Two of these guard the rear ends of a toy excavator's platforms, one on each side: 100,000 a year, identical left and right.

Datum is the corner socket at deck level, with x along the railing. The deck has sockets at x 0 and x 22.3. Each is a 2.2 mm hole 3 mm deep that opens to 2.8 mm below. At the corner a separate side railing arrives, and its two bars end 1.2 mm from the corner post's axis, 31 and 16 mm above the deck. Our bars should continue those lines.

Expect small hands to bend the railing flat and to tug at it. It must spring back and stay in. It is pushed in from above by hand, with no glue and no tool.

Bending flat and springing back rules out a stiff plastic, so this is polypropylene. PP does not take cement, and the fixing has to be mechanical: each foot has a 2.25 mm peg for the 2.2 mm hole, then a 2.5 mm barb that spreads in the wider space below. The barb tapers to its tip so that a thumb can push it through.

The corner post is 2.3 mm thick and rises to 32.1 mm, so the side railing's bars end against it with 0.05 mm to spare. The top bar, 2 mm thick at 31 mm, turns down into the second post with a 3 mm bend. A 1.8 mm bar crosses at 16 mm.

Small cones at the feet, 4 mm wide, rest on the deck and set the height. All bars lie in one plane, so the mould parts through their middle and needs no slides.

The part in FreeCAD (millimetres):

```python
"""End railing."""

import FreeCAD as App
import Part
from FreeCAD import Vector

DOWN = Vector(0, 0, -1)
TIGHT = 0.05
PEG, PEG_DEPTH, BARB = 2.2, 3, 2.5  # holes that take the trim, and the barbs of the rails behind them
RAIL_CORNER = (63.3, -174)
RAIL_RETURN = 41
RAIL_HEIGHTS = (31, 26.5, 26.5)
RAIL_MIDDLE = 15


def bar(start, end, d):
    """A straight round bar between two points in space."""
    along = end - start
    return Part.makeCylinder(d / 2, along.Length, start, along)


def bent_bar(span, top, d, bend):
    """A round bar that rises at x = span and bends over to x = 0."""
    start = Vector(span, 0, top - bend)
    profile = Part.Face(Part.Wire(Part.makeCircle(d / 2, start)))
    elbow = profile.revolve(Vector(span - bend, 0, top - bend), Vector(0, -1, 0), 90)
    return [
        bar(Vector(span, 0, 0), start, d),
        elbow,
        bar(Vector(span - bend, 0, top), Vector(0, 0, top), d),
    ]


def barbed_peg(at, z):
    """It is pressed right through its socket, and the barb spreads behind it."""
    neck = z - PEG_DEPTH - 0.15
    return [
        Part.makeCylinder((PEG + TIGHT) / 2, z - neck, Vector(*at, neck)),
        Part.makeCone(BARB / 2, 0.9, 1.2, Vector(*at, neck), DOWN),
    ]


def rail_foot(at, z):
    return [Part.makeCone(2, 1.2, 1.6, Vector(*at, z)), *barbed_peg(at, z)]


span, top = RAIL_CORNER[0] - RAIL_RETURN, RAIL_HEIGHTS[0]
upright = bar(Vector(0, 0, 0), Vector(0, 0, top + 1.1), 2.3)
middle = bar(Vector(0, 0, top - RAIL_MIDDLE), Vector(span, 0, top - RAIL_MIDDLE), 1.8)
railing = upright.multiFuse(
    bent_bar(span, top, 2, 3) + [middle] + rail_foot((0, 0), 0) + rail_foot((span, 0), 0)
)

result = railing.removeSplitter()
Part.show(result)
```
